Gears and bearings in the booster's two sumps are oiled by splash. Please design the turning disc that throws the oil; each sump has one, 400 a year in all.

It mounts on a flat flange 110 across, over a 71.99 pilot, with five M8 screws on a 91 circle. Datum is the shaft axis and this flange face. The shaft is horizontal and turns at 2,930 rpm. The oil level is 95 below the axis.

A second shaft runs parallel, 168 to the side. Its gear is 174 across and ends 4 behind the flange face, but screw heads on it stand through the disc's plane out to 52 from that shaft's axis. A cooling tube lies below, its top 116 under the datum.

The neighbours set the diameter. Both the screw heads on the second shaft (168 - 52) and the cooling tube allow a radius of 116. A disc of 212 keeps 10 clear of each and dips 106 - 95 = 11 into the oil. It overlaps the other gear and passes 4 in front of its teeth.

The disc only moves oil, so 2 mm DC01 sheet is enough. The rim runs at 32.5 m/s, which gives a stress of about 7,850 x 32.5² = 8 MPa. Laser cutting makes the whole outline in one step without a tool, and tumbling takes off the burr.

The 72.3 bore centres it on the pilot with 0.3 of play, and five 9 mm holes take the screws. Twelve holes of 14 lie on a 184 circle. Their outer edges pass 4 below the oil level, so they pick up oil as well.

The part in CadQuery (millimetres):

```python
"""Splash disc."""

import cadquery as cq

HUB_CIRCLE = 91
PILOT_D = 72
DISC_D = 212
DISC_T = 2
DISC_BORE, DISC_HOLES, DISC_HOLE_D, DISC_CIRCLE = PILOT_D + 0.3, 12, 14, 184

result = (
    cq.Workplane("XY")
    .circle(DISC_D / 2)
    .circle(DISC_BORE / 2)
    .extrude(DISC_T)
    .faces(">Z")
    .workplane(origin=(0, 0, 0))
    .polarArray(HUB_CIRCLE / 2, 36, 360, 5)
    .hole(9)
    .faces(">Z")
    .workplane(origin=(0, 0, 0))
    .polarArray(DISC_CIRCLE / 2, 0, 360, DISC_HOLES)
    .hole(DISC_HOLE_D)
)
```
